- Holds the short guide rail of a press ram at its height above a machine table.
- Datum: the table's top, under the middle of the rail.
- Rail: 58 long and 15 wide, underside at 79. Its two M3 screws stand 40 apart and reach 6.5 below it.
- Table: two M6 screws come up from below, 18 either side of the middle along the rail, and reach 9 above the table. Two 4 mm pins stand 13 either side across it and project 6.
- Room: the rim of a hose hole's grommet begins 57 behind the middle.
- Load: the press's thrust doesn't pass through here. What remains is a 10 N ram and a tilting moment of 2.2 N m, since the punch acts 1.5 mm above the rod.
- The rail must stay square to the track.
- One per machine, 10 a year.

With no thrust to carry, this is a spacer that has to be true. I use a plain block of 6061 aluminium, 58 x 40 x 79, squared on the mill while lying flat, then drilled and tapped at both ends.

It is 58 long so that the rail is supported over its full length, and it ends 28 mm short of the grommet's rim. It is 40 wide to leave metal round the two pins, which sit 26 apart across the rail. The pins fix the block's direction. The M6 screws alone would let the block turn within their clearance holes. The rail has play of its own: its 3.4 mm holes leave 0.2 mm either way round the M3 screws, which over 40 mm lets it turn by up to 0.6°. So the rail is set square to the track with a dial gauge before its screws are tightened.

The load hardly registers: 2.2 N m on a base 58 long is about 38 N at its ends. A thinner post would carry that too, but it would give the rail less support and the pins less spacing.

The part in build123d (millimetres):

```python
"""Press riser."""

from typing import NamedTuple
from build123d import *

UP = (0, 0, 1)
DOWN = (0, 0, -1)


class Span(NamedTuple):
    """A piece's limits in the frame of its station. Its own origin is the middle of its underside."""
    x: tuple
    y: tuple
    z: tuple

    @property
    def size(self):
        return tuple(high - low for low, high in self)

    @property
    def centre(self):
        return Vector(*((low + high) / 2 for low, high in self))

    @property
    def seat(self):
        return Pos(self.centre.X, self.centre.Y, self.z[0])


class Screws(NamedTuple):
    """A pattern of screws, nuts or pins: where the heads bear, and the way that they face."""
    d: float
    length: float
    spots: list
    way: tuple = UP
    kind: str = "ISO4762"

    def at(self, *frames):
        return self._replace(spots=[(frame * Pos(spot)).position for frame in frames for spot in self.spots], way=turned(frames[0], self.way))


def both(half, middle=0):
    return middle - half, middle + half


def grid(xs, ys, zs):
    return [(x, y, z) for x in xs for y in ys for z in zs]


def turned(frame, way):
    return tuple(round(v, 6) + 0 for v in (frame * Pos(way)).position - frame.position)


def dowels(spots, joint, length=12):
    """Pins of 4 that stand 6 deep in the piece under that joint"""
    return Screws(4, length, [(x, y, joint - 6) for x, y in spots], UP, "ISO2338")


PITCH = {3: 0.5, 4: 0.7, 5: 0.8, 6: 1, 8: 1.25, 10: 1.5, 12: 1.75, 16: 2}
DOWEL_H7 = 0.01  # a reamed dowel hole, over nominal
SUNK_M6 = -11  # where the heads of M6 screws bear in the table's underside


class Guideway(NamedTuple):
    """A standard profile rail and its carriage."""
    rail_w: float
    rail_h: float
    pitch: int
    screw: int
    sink: float
    height: int
    gap: float
    width: int
    length: float
    steel: float
    holes: tuple
    deep: int

    def rail_screws(self, rail_length, screw_length):
        count = int((rail_length - 14) // self.pitch) + 1
        return Screws(self.screw, screw_length, [((k - (count - 1) / 2) * self.pitch, 0, self.rail_h - self.sink) for k in range(count)])

    def carriage_screws(self, screw_length):
        return Screws(self.screw, screw_length, grid(both(self.holes[0] / 2), both(self.holes[1] / 2), (self.height + screw_length - self.deep + 1,)))


MINI_15 = Guideway(15, 10, 40, 3, 4.5, 16, 4, 32, 42.1, 26.7, (20, 25), 4)
PRESS_RISER = Span((-108, -50), both(20), (0, 79))
PRESS_RISER_SCREWS = Screws(6, 20, grid(both(18, PRESS_RISER.centre.X), (0,), (SUNK_M6,)), DOWN)
PRESS_RISER_PINS = dowels([(PRESS_RISER.centre.X, y) for y in both(13)], 0)
PRESS_RAIL_L = 58
PRESS_RAIL = Pos(PRESS_RISER.centre.X, 0, PRESS_RISER.z[1])
PRESS_RAIL_SCREWS = MINI_15.rail_screws(PRESS_RAIL_L, 12).at(PRESS_RAIL)
FROM_ABOVE = (Align.CENTER, Align.CENTER, Align.MAX)
CUT = Mode.SUBTRACT


def about(span):
    """Sizes of the station, seen from the piece's own origin."""
    return Locations(span.seat.inverse())


def block(span, mode=Mode.ADD):
    with Locations(span.centre):
        Box(*span.size, mode=mode)


def drill(d, spots, way, deep, above=0):
    with Locations(*[Plane(Vector(spot) + Vector(way) * above, z_dir=way) for spot in spots]):
        Cylinder(d / 2, deep + above, align=FROM_ABOVE, mode=CUT)


def tap(*patterns, more=0):
    """Three and a half pitches deeper than the screw goes; more: on through the piece."""
    for s in patterns:
        drill(s.d, s.spots, s.way, s.length + 3.5 * PITCH[s.d] + more)


def ream(*patterns):
    for s in patterns:
        drill(s.d + DOWEL_H7, s.spots, s.way, 1, s.length + 1)


with BuildPart() as riser, about(PRESS_RISER):
    block(PRESS_RISER)
    tap(PRESS_RISER_SCREWS, PRESS_RAIL_SCREWS)
    ream(PRESS_RISER_PINS)

result = riser.part
```
